A gearhead drives a robot's roll axis through a spur gear pair, and casting tolerances leave the mesh too tight or too loose. A piece between gearhead and housing must make it adjustable.

- Housing: a bore 50 mm wide and 4.5 mm deep in a flat pad. Its centre lies 0.2 mm beside the gearhead's nominal axis, square to the line joining the gears. Round its mouth, a groove 55.2 mm wide and 1.5 mm deep holds a 50 × 2 mm O-ring.
- Gearhead: pilot 40 mm wide and 4 mm long; its flange sits 4.5 mm off the pad.
- Four M5 screws on a 70 mm circle pass from flange to pad, through 5.5 mm holes in the flange.
- Adjustment: at least ±0.1 mm of backlash, in steps finer than 0.03 mm, from the side and with the gears in mesh.
- Tooth load across the pilot: 2.2 kN at peak.
- Grease must not leak past the pilot; a 40 × 2 mm O-ring is available.

A bush whose bore is 0.2 mm off its outside does the job. Turning it moves the pinion toward or away from the gear. With 20° teeth, the full throw changes backlash by 2 × tan 20° × 0.2 = 0.146 mm each way, and 10° of turn changes it by 0.025 mm. The screws end the turn a little before that: they have 0.25 mm of play in the flange's holes, which is used up at 77°, where 2 × 0.2 × sin 38.7° = 0.25 mm. That leaves 0.142 mm each way, still more than the 0.1 mm needed.

A 62 mm collar, 4.5 mm thick, fills the space under the flange and stays inside the screws. Twelve 2.5 mm holes in its rim take a pin, so one is always within reach.

Tightening the four screws clamps the collar. The tooth load tries to turn it with only 2.2 kN × 0.2 mm = 0.44 N m, so friction is enough.

A groove round the bore holds the pilot's O-ring. The collar covers the housing's groove and presses on the O-ring there, which shuts the way round the outside of the bush. Free-cutting steel suits a small turned part that carries little stress; the bore is cut off-centre in a second chucking.

The model, in build123d:

```python
"""J4 eccentric, for the roll axis. The origin lies on the pad, at the centre of the housing's bore; z points into the housing."""

from types import SimpleNamespace as Sizes
from build123d import *

PRESS = 0.02
GLAND = Sizes(cord=2, more=5.2, deep=1.5)  # for the O-ring round the gearhead's pilot


def level(z, x=0, y=0):
    """A plane that looks up."""
    return Plane((x, y, z), x_dir=(1, 0, 0), z_dir=(0, 0, 1))


def front(x, y=0, z=0):
    """A plane that looks forward; it is drawn on in y and z."""
    return Plane((x, y, z), x_dir=(0, 1, 0), z_dir=(1, 0, 0))


def round_about(diameter, z, count, start=0):
    """Places on a cylinder about z, each looking outward."""
    return [Rot(0, 0, start + k * 360 / count) * front(diameter / 2, 0, z).location for k in range(count)]


GEARHEAD = Sizes(frame=60, length=45, flange=8, pilot=40, circle=70, screw=5, shaft=14, out=28, key=(5, 16), ratio=15)
ECCENTRIC = Sizes(od=50, h=4.5, throw=0.2, collar=62, t=4.5, hole=2.5, deep=6, holes=12)


def outline(points, radii=0):
    """A polygon with rounded corners: one radius, or one for each corner."""
    with BuildSketch() as sketch:
        Polygon(*points, align=None)
        for point, radius in zip(points, radii if isinstance(radii, (tuple, list)) else [radii] * len(points)):
            if radius:
                fillet(sketch.vertices().sort_by_distance((*point, 0))[0], radius)
    face = sketch.face()
    return face if face.normal_at().Z > 0 else -face


def broken(profile):
    """A turned section (diameter, height, chamfer), as (radius, height) with its chamfers cut."""
    points, out = [Vector(d / 2, z) for d, z, *_ in profile], []
    for k, (corner, (_, _, *cut)) in enumerate(zip(points, profile)):
        near = (points[k - 1], points[(k + 1) % len(points)])
        out += [corner + (other - corner).normalized() * cut[0] for other in near] if cut else [corner]
    return [(p.X, p.Y) for p in out]


def turn(profile, at=Plane.XY, mode=Mode.ADD):
    """Revolves a section of (diameter, height, chamfer) about the plane's normal."""
    revolve(Plane(at.origin, x_dir=at.x_dir, z_dir=-at.y_dir) * outline(broken(profile)), Axis(at.origin, at.z_dir), mode=mode)


def rod(at, diameter, start, end, mode=Mode.ADD):
    turn([(0, start), (diameter, start), (diameter, end), (0, end)], at, mode)


def cone(at, *steps, mode=Mode.ADD):
    """A solid of revolution through (diameter, height)."""
    turn([(0, steps[0][1]), *(step for step in steps if step[0]), (0, steps[-1][1])], at, mode)


def pierce(places, *steps):
    """A stepped hole (diameter, depth) under each place."""
    with BuildPart() as tool:
        cone(Plane.XY, *((d, -depth) for d, depth in steps))
    with Locations(*places):
        add(tool.part, mode=Mode.SUBTRACT)


def spanner_holes(places, diameter, depth):
    """Blind, with a twist drill's point."""
    pierce(places, (diameter, 0), (diameter, depth), (0, depth + 0.3 * diameter))


def gland(at, pilot):
    """For an O-ring under the gearhead's flange; z points into the bush."""
    rod(at, pilot + GLAND.more, 0, GLAND.deep, Mode.SUBTRACT)


ECCENTRIC_BLANK = [(GEARHEAD.pilot - 2, -ECCENTRIC.t), (ECCENTRIC.collar, -ECCENTRIC.t, 0.3), (ECCENTRIC.collar, 0, 0.3), (ECCENTRIC.od - PRESS, 0), (ECCENTRIC.od - PRESS, ECCENTRIC.h - 0.3, 0.5),
                   (GEARHEAD.pilot - 2, ECCENTRIC.h - 0.3)]
ECCENTRIC_BORE = level(-ECCENTRIC.t, 0, ECCENTRIC.throw)
ECCENTRIC_HOLES = round_about(ECCENTRIC.collar, -ECCENTRIC.t / 2, ECCENTRIC.holes)

with BuildPart() as bush:
    turn(ECCENTRIC_BLANK)
    rod(ECCENTRIC_BORE, GEARHEAD.pilot, 0, ECCENTRIC.t + ECCENTRIC.h, Mode.SUBTRACT)
    gland(ECCENTRIC_BORE, GEARHEAD.pilot)
    spanner_holes(ECCENTRIC_HOLES, ECCENTRIC.hole, ECCENTRIC.deep)

result = bush.part
```
